A 7.4 kg aircraft comes down by parachute on turf and stands on two of these and a strip under its belly; this is the left one.

- It sits under a curved plastic skin, in line with a 3 mm upright web that takes the landing.
- Measured aft from the nose, the web's lower edge is about 20 mm deep from 414 to 516 mm, and 6 mm deep from 386 to 414. The aircraft balances at 466 mm.
- The ground lies 22 to 25 mm below the skin.
- Load: 1,400 N upward in a landing, with some sideways drift.
- The ground should give way under it, to lengthen the stop.
- It flies at up to 150 km/h, so it should be slim.
- Outdoors, on grass and grit.
- 40 a year.

The top must fit a doubly curved skin, and only 40 are made a year, so I print it in PA12 powder and paint it.

A fin leads the load straight up into the web. It tapers from about 7.4 mm wide and 109 mm long at the top to a sole of 5 x 79 mm. The sole runs from 426 to 505 mm behind the nose, so the balance point lies over its middle and the aircraft doesn't tip.

The narrow sole is deliberate. 1,400 N on about 390 mm² is 3.6 MPa, which is easy for the nylon but enough to press into turf and lengthen the stop. The ends are round, for the airflow and for sliding.

A foot 20 mm wide, 124 mm long and 1.4 mm thick follows the skin and is bonded to it. Its 2,400 mm² keeps the fin upright when the aircraft drifts sideways.

CAD program (CadQuery, mm):

```python
"""Left body skid, where it sits in the aircraft: x runs from the centreline toward the left wing, y aft from the nose, z up from the plane of the leading edge."""

import math
import cadquery as cq

datum = 58  # height of the plane z = 0 over the ground
skin = 1.2
glue_line = 0.19  # between the skins
seam_x = 700  # where the winglets join
root_edge, kink_x, edge_sweep = 775, 147, 19.5  # trailing edge
camber, reflex = 0.14, 0.8  # reflexed mean line
washout, washout_x, washout_chord = 10, 350, 200  # the trailing edge rises toward the tip
stations = ((0, 0, 68, 61, -0.4), (36, 16, 66, 60, -0.4), (63, 45, 62, 57, -0.35), (90, 85, 56, 52, -0.25), (132, 158, 44, 41, 0), (168, 223, 35, 32, 0.2),
            (192, 260, 31, 28, 0.3), (220, 291, 28, 25, 0.4), (257, 325, 26, 23, 0.45), (330, 390, 24, 21, 0.45), (500, 540, 19, 17, 0.45), (700, 719, 14, 12, 0.45))
overrun = 6  # skin that is trimmed off behind the trailing edge
web_x = 120
elevon_x = 315
flange_t = 1.4
body_skid = (web_x, (394, 512), (426, 505), -datum)
skid_widths = (8, 5)
skid_foot = 20
edge_slope = math.tan(math.radians(edge_sweep))


def fair(rows, column):
    """A batten through one column of a table, mirrored about the centreline."""
    points = [(r[0], r[column]) for r in rows]
    xs, ys = zip(*[(-x, y) for x, y in points[:0:-1]], *points)
    steps = [b - a for a, b in zip(xs, xs[1:])]
    rates = [(b - a) / h for a, b, h in zip(ys, ys[1:], steps)]
    carry, bend = [0] * len(xs), [0] * len(xs)
    for i in range(1, len(steps)):
        pivot = 2 * (steps[i - 1] + steps[i]) - steps[i - 1] * carry[i - 1]
        carry[i], bend[i] = steps[i] / pivot, (6 * (rates[i] - rates[i - 1]) - steps[i - 1] * bend[i - 1]) / pivot
    for i in range(len(steps) - 1, 0, -1):
        bend[i] -= carry[i] * bend[i + 1]

    def batten(x):
        i = min(max(sum(k <= x for k in xs) - 1, 0), len(steps) - 1)
        a, b, h = x - xs[i], xs[i + 1] - x, steps[i]
        return (bend[i] * b**3 + bend[i + 1] * a**3) / (6 * h) + (ys[i] / h - bend[i] * h / 6) * b + (ys[i + 1] / h - bend[i + 1] * h / 6) * a
    return batten


def blend(a, b, width):
    """The greater of two heights, with a fillet where they cross."""
    return max(a, b) + max(1 - abs(a - b) / width, 0) ** 3 * width / 6


def spaced(first, last, count):
    return [first + (last - first) * k / count for k in range(count + 1)]


def leading(x):
    return fair(stations, 1)(x)


def trailing(x):
    return root_edge + blend(abs(x) - kink_x, 0, 30) * edge_slope


def mean(x, share):
    chord = trailing(x) - leading(x)
    twist = washout * blend(abs(x) - washout_x, 0, washout_x - elevon_x) / (seam_x - washout_x)
    return twist * max(1 - chord * (1 - share) / washout_chord, 0) ** 2 + camber * chord * share * (1 - share) * (reflex - share)


def thickness(x, share):
    thinning = fair(stations, 4)(x)
    curve = lambda t: math.sqrt(t) * (1 - t) * (1 - thinning * t)
    return glue_line / 2 + fair(stations, 3)(x) * curve(share) / curve(1 / 3 - thinning / 8)


def mould(x, y):
    """Height of the inside of the lower skin."""
    share = max((y - leading(x)) / (trailing(x) - leading(x)), 0)
    return mean(x, share) - thickness(x, share)


def skin_line(x, out, front, back, count=12):
    """Points at x, from front to back, of the surface that lies so far outside the inside of the lower skin."""
    def spot(at, u):
        y = leading(at) + u * u * (trailing(at) + overrun - leading(at))
        return cq.Vector(at, y, mould(at, y))

    root = lambda y: math.sqrt(max(y - leading(x), 3) / (trailing(x) + overrun - leading(x)))
    points = []
    for u in spaced(root(front), root(back), count):
        at = x
        for _ in range(4):
            point = spot(at, u)
            normal = (spot(at + 0.01, u) - point).cross(spot(at, u + 1e-5) - point).normalized() * -1
            at = x - out * normal.x
        points.append(cq.Vector(x, point.y + out * normal.y, point.z + out * normal.z))
    return points


def spline(points):
    return cq.Edge.makeSpline(points, parameters=spaced(0, 1, len(points) - 1))


def between(a, b):
    """The outline between two rows of points; a row of two is straight."""
    edges = [spline(row) if len(row) > 2 else cq.Edge.makeLine(*row) for row in (a, b)]
    return cq.Wire.assembleEdges([edges[0], cq.Edge.makeLine(a[-1], b[-1]), edges[1], cq.Edge.makeLine(b[0], a[0])])


def layer(plan, x_range, y_range, outer, inner=None, floor=None, step=6):
    """What lies inside a plan between two surfaces of the airframe, or between one and the height floor."""
    x0, x1 = x_range[0] - 4, x_range[1] + 4
    y0, y1 = y_range[0] - 4, y_range[1] + 4
    sections = []
    for x in spaced(x0, x1, round((x1 - x0) / step)):
        a = skin_line(x, outer, y0, y1)
        b = skin_line(x, inner, y0, y1) if floor is None else [cq.Vector(x, p.y, floor) for p in (a[0], a[-1])]
        sections.append(between(a, b))
    return cq.Workplane(obj=cq.Solid.makeLoft(sections)).intersect(plan)


def skid(x, foot, sole, low):
    """Bonded under the skin, in line with a web or rib, which takes the landing."""
    x_range = (x - skid_foot / 2, x + skid_foot / 2)
    y_range = (foot[0] - 3, foot[1] + 3)
    plan = (
        cq.Workplane("XY", origin=(x, sum(y_range) / 2, 0))
        .box(skid_foot, y_range[1] - y_range[0], 240)
        .edges("|Z")
        .fillet(8)
    )
    pad = layer(plan, x_range, y_range, skin, skin + flange_t)
    below = layer(plan, x_range, y_range, skin + 0.6, floor=low - 2)
    top = max(mould(x, y) for y in foot) + 1
    fin = (
        cq.Workplane("XY", origin=(x, sum(foot) / 2, top))
        .slot2D(foot[1] - foot[0], skid_widths[0], 90)
        .transformed(offset=(0, (sum(sole) - sum(foot)) / 2, low - top))
        .slot2D(sole[1] - sole[0], skid_widths[1], 90)
        .loft()
    )
    return fin.intersect(below).union(pad)


result = skid(*body_skid)
```
